A small ring has to keep a metal piston from touching the honed steel bore it slides in. It sits in a groove of 8 mm root diameter and 2 mm width, between lands 9.65 mm across, over which it must be fitted; the bore is 10 mm and greased. The piston moves at up to 500 mm/s and 60 °C and presses sideways with little more than 1 N, and the yearly need is 20,000.

With so light a side load, wear and friction matter more than strength, which suits acetal on greased steel. The ring is 9.85 mm outside, so it can shift by 0.075 mm in the bore. The lands have 0.175 mm, and so never touch.

To pass a 9.65 mm land the ring has to open, so it is moulded with a 1 mm gap. Springing it on strains the 0.925 mm section by about 1.6% if it opens evenly. The gap also takes up growth: 40 °C of warming lengthens the ring by roughly 0.12 mm. At 1.8 mm wide it lies freely in its groove.

The mould's gate is opposite the gap, so that no two flows meet and leave a weak line. A flat 0.1 mm deep keeps the gate's scar off the bore.

CAD program (FreeCAD, mm):

```python
"""Wear ring. A split band; the gap lies toward +Y, the flat for the gate toward -Y."""

import math

import FreeCAD as App
import Part
from FreeCAD import Vector

BORE = 10
WEAR_ROOT_D, WEAR_GROOVE = 8, 2
WEAR_D, WEAR_L, WEAR_GAP = BORE - 0.15, WEAR_GROOVE - 0.2, 1
GATE_FLAT = 0.1  # keeps the gate's scar off the bore

outer_r, root_r = WEAR_D / 2, WEAR_ROOT_D / 2
gap_x = WEAR_GAP / 2
gap_outer_y = math.sqrt(outer_r**2 - gap_x**2)
gap_root_y = math.sqrt(root_r**2 - gap_x**2)
flat_y = GATE_FLAT - outer_r
flat_x = math.sqrt(outer_r**2 - flat_y**2)

outer_left = Vector(-gap_x, gap_outer_y, 0)
outer_right = Vector(gap_x, gap_outer_y, 0)
root_left = Vector(-gap_x, gap_root_y, 0)
root_right = Vector(gap_x, gap_root_y, 0)
flat_left = Vector(-flat_x, flat_y, 0)
flat_right = Vector(flat_x, flat_y, 0)

profile = Part.Wire([
    Part.Arc(outer_left, Vector(-outer_r, 0, 0), flat_left).toShape(),
    Part.LineSegment(flat_left, flat_right).toShape(),
    Part.Arc(flat_right, Vector(outer_r, 0, 0), outer_right).toShape(),
    Part.LineSegment(outer_right, root_right).toShape(),
    Part.Arc(root_right, Vector(0, -root_r, 0), root_left).toShape(),
    Part.LineSegment(root_left, outer_left).toShape(),
])
ring = Part.Face(profile).extrude(Vector(0, 0, WEAR_L))

result = ring
Part.show(result)
```
